On each side of a robot's head, a round cap hides the spot where the visor is fixed, and helps to hold it.

Requirements:
- The visor ends in a flat pad, 14 across, with a 3.3 mm hole. Take the pad's face as z = 0, with z pointing away from the head and y up.
- One 2.9 × 13 screw holds cap and visor. It needs 3.5 mm for the visor and at least 6 mm in the head behind it.
- The side of the head leans outward toward the top by about 6°. The cap should follow it. At 34 mm from the hole, the surface of head and visor lies at about z = 0 above it, −7.5 below it, and −6 in front and behind.
- The visor's rear edge runs 11 mm behind the hole and should be covered near it.
- The robot drifts into things now and then, so no sharp edges.
- One shape for left and right; 10 a year.

One screw does two jobs, so the cap needs a firm foot under its head. A boss 12 mm across stands on the visor's pad. The screw's head sits in a 6.6 mm well with 2.5 mm of nylon below it, which leaves 13 − 2.5 − 3.5 = 7 mm of screw in the head.

The visible part is a disc 68 across and 3 thick, tilted by 6° to the boss so that it lies parallel to the head. At this size it reaches 34 mm from the screw and covers the visor's edge well. A short skirt runs round the rim toward the head and stiffens the disc. It hides only part of the gap: about 4 mm stay open at top and bottom, and 6 to 7 mm at front and rear. The outer edge is rounded by 1.4. The skirt's free edge is a lip 1 mm wide that a hand can reach. With plain corners it would be sharp, so both are rounded by 0.4.

The tilt is only up and down, so the same piece fits both sides. It is sintered in PA12, sanded and painted.

CAD program (FreeCAD, mm):

```python
"""Ear."""

import FreeCAD as App
import Part
from FreeCAD import Vector

SINK = 6.6
CLEAR = {2: 2.4, 2.2: 2.5, 2.5: 2.9, 2.9: 3.3, 3: 3.4, 3.5: 3.9, 4: 4.5, 4.2: 4.6, 5: 5.5}


def turned(profile):
    """Revolves a profile of (radius, height) about the z axis."""
    points = [Vector(r, 0, h) for r, h in profile]
    face = Part.Face(Part.makePolygon(points + points[:1]))
    return face.revolve(Vector(0, 0, 0), Vector(0, 0, 1), 360)


def rounded(shape, radius, height):
    """Fillets the circular edges that lie at a height."""
    edges = [
        e for e in shape.Edges
        if isinstance(e.Curve, Part.Circle) and abs(e.CenterOfMass.z - height) < 1e-3
    ]
    return shape.makeFillet(radius, edges)


def make_ear():
    """Its axis is z, which points away from the head; y is up. It leans out at the top as the head does."""
    ear = turned([(0, 0), (31, 0), (33, -3), (34, -3), (34, 1.5), (28, 3), (0, 3)])
    ear = rounded(ear, 1.4, 1.5)
    ear = rounded(ear, 0.4, -3)
    lean = App.Placement(Vector(0, 0, 3.2), App.Rotation(Vector(1, 0, 0), 6))
    ear = ear.transformed(lean.toMatrix())

    ear = ear.fuse(Part.makeCylinder(12 / 2, 4)).removeSplitter()
    ear = ear.cut(Part.makeCylinder(CLEAR[2.9] / 2, 10, Vector(0, 0, -1)))
    ear = ear.cut(Part.makeCylinder(SINK / 2, 6.5, Vector(0, 0, 2.5)))
    return ear


result = make_ear()
Part.show(result)
```
